- The right-hand member of an amplifier's frame. It joins front chassis to back panel, stands on two feet and holds one end of two cross brackets.
- Datum: x from the middle, y rearward from the front panel's face, z up from the shelf (mm). Outer face x=213.6, underside z=20.9.
- Front chassis: inner face y=21.2. Back panel: inner face y=342.9. One M3 screw comes through each at x=205.1, z=45.
- Both have floor flanges at the rail's underside level, up to y=46 and from y=327.
- Cross brackets lie on z=60, with M3 screws from above at (205.1,95) and (205.1,315).
- Feet: M4 from below at (173,63) and (173,288).
- Bottom cover: M3 from below at (204,130) and (204,230).
- Top cover: M4 from the side at (y,z) = (52,49) and (310,49).
- Load: up to 70 N on a foot, when an uneven shelf leaves two feet carrying 14 kg.
- Dry indoor use; 20,000 a year.

The rail must offer threads in four directions: ends, top, underside and flank. A channel with end tabs does that in one piece of 1.21 galvanised steel. A progressive die forms the long flanges, and the end tabs follow on the brake.

The flanges run from y=46.5 to 326.5 and so stop 0.5 short of the neighbours' floor flanges. Only the upright goes on, as a strip 22 high, and turns inward by 14 at each end to meet chassis and back panel.

The upper flange is 14 wide, enough for the bracket screws. The lower one reaches in to x=163, 10 past the feet's screws. This is the weak spot: the feet sit 39 from the upright on a single thickness, so the flange has to be tested at 70 N.

All threads are in drawn collars, 2.36 long for M3 and 2.51 for M4.

The model, in CadQuery:

```python
"""Side rail."""

import cadquery as cq

WIDTH = 434
DEPTH = 345
T, SKIN = 1.21, 0.91                        # sheet of the frame and of the covers
DIMPLE_H = 2.5
SIDE = WIDTH / 2 - SKIN - DIMPLE_H          # outer faces of the frame
FRONT, BACK = 20, DEPTH - SKIN              # outer faces of front chassis and back panel
FLOOR = 20                                  # underside of the bottom cover
SILL = FLOOR + SKIN
DECK = 60
BAY = (46.5, 326.5)                         # floor between the flanges of chassis and back panel
TAB, TAB_Z = 14, (34, 56)                   # end tabs: length, lower and upper edge
COLLAR_H = {3: 1.15, 4: 1.3}                # drawn and tapped collars, as high as the hole's metal gives
FOOT_X = 173
FOOT_Y = (63, 288)
SINK_Y = 205
BRACKET_Y = (SINK_Y - 110, SINK_Y + 110)
UP = (0, 0, 1)
DOWN = (0, 0, -1)
FORE = (0, -1, 0)
AFT = (0, 1, 0)
OUT = (1, 0, 0)

# Where a screw passes from one piece into the next, and the way its head lies
TAB_X = SIDE - 8.5
FRAME_SEATS = [((TAB_X, y, sum(TAB_Z) / 2), way) for y, way in ((FRONT + T, FORE), (BACK - T, AFT))]
BOTTOM_SEATS = [((204, y, SILL), DOWN) for y in (130, 230)]
FOOT_SEATS = [((FOOT_X, y, SILL), DOWN) for y in FOOT_Y]
COVER_SEATS = [((SIDE, y, 49), OUT) for y in (52, 310)]
BRACKET_SEATS = [((SIDE - 8.5, y, DECK), UP) for y in BRACKET_Y]


def bent(plane, low, high, low_tip, high_tip, width):
    """A strip folded twice against the side, with an inside radius of one thickness."""
    bend = SIDE - 2 * T
    return (
        plane.moveTo(low_tip, low)
        .lineTo(bend, low)
        .tangentArcPoint((SIDE, low + 2 * T), relative=False)
        .lineTo(SIDE, high - 2 * T)
        .tangentArcPoint((bend, high), relative=False)
        .lineTo(high_tip, high)
        .lineTo(high_tip, high - T)
        .lineTo(bend, high - T)
        .tangentArcPoint((SIDE - T, high - 2 * T), relative=False)
        .lineTo(SIDE - T, low + 2 * T)
        .tangentArcPoint((bend, low + T), relative=False)
        .lineTo(low_tip, low + T)
        .close()
        .extrude(width)
    )


def collars(body, seats, d=3):
    height = T + COLLAR_H[d]
    for point, way in seats:
        seat = cq.Workplane(cq.Plane(origin=point, normal=way))
        body = body.union(seat.circle((d + T) / 2).extrude(-height))
        body = body.cut(seat.circle(d / 2).extrude(-height))
    return body


rail = bent(cq.Workplane("XZ", origin=(0, BAY[1], 0)), SILL, DECK, FOOT_X - 10, SIDE - TAB, BAY[1] - BAY[0])

# The upright, with a tab at each end
tabbed_wall = bent(
    cq.Workplane("XY", origin=(0, 0, TAB_Z[0])), FRONT + T, BACK - T, SIDE - TAB, SIDE - TAB, TAB_Z[1] - TAB_Z[0]
)
rail = rail.union(tabbed_wall)

rail = collars(rail, FRAME_SEATS + BRACKET_SEATS + BOTTOM_SEATS)
rail = collars(rail, FOOT_SEATS + COVER_SEATS, 4)

result = rail
```
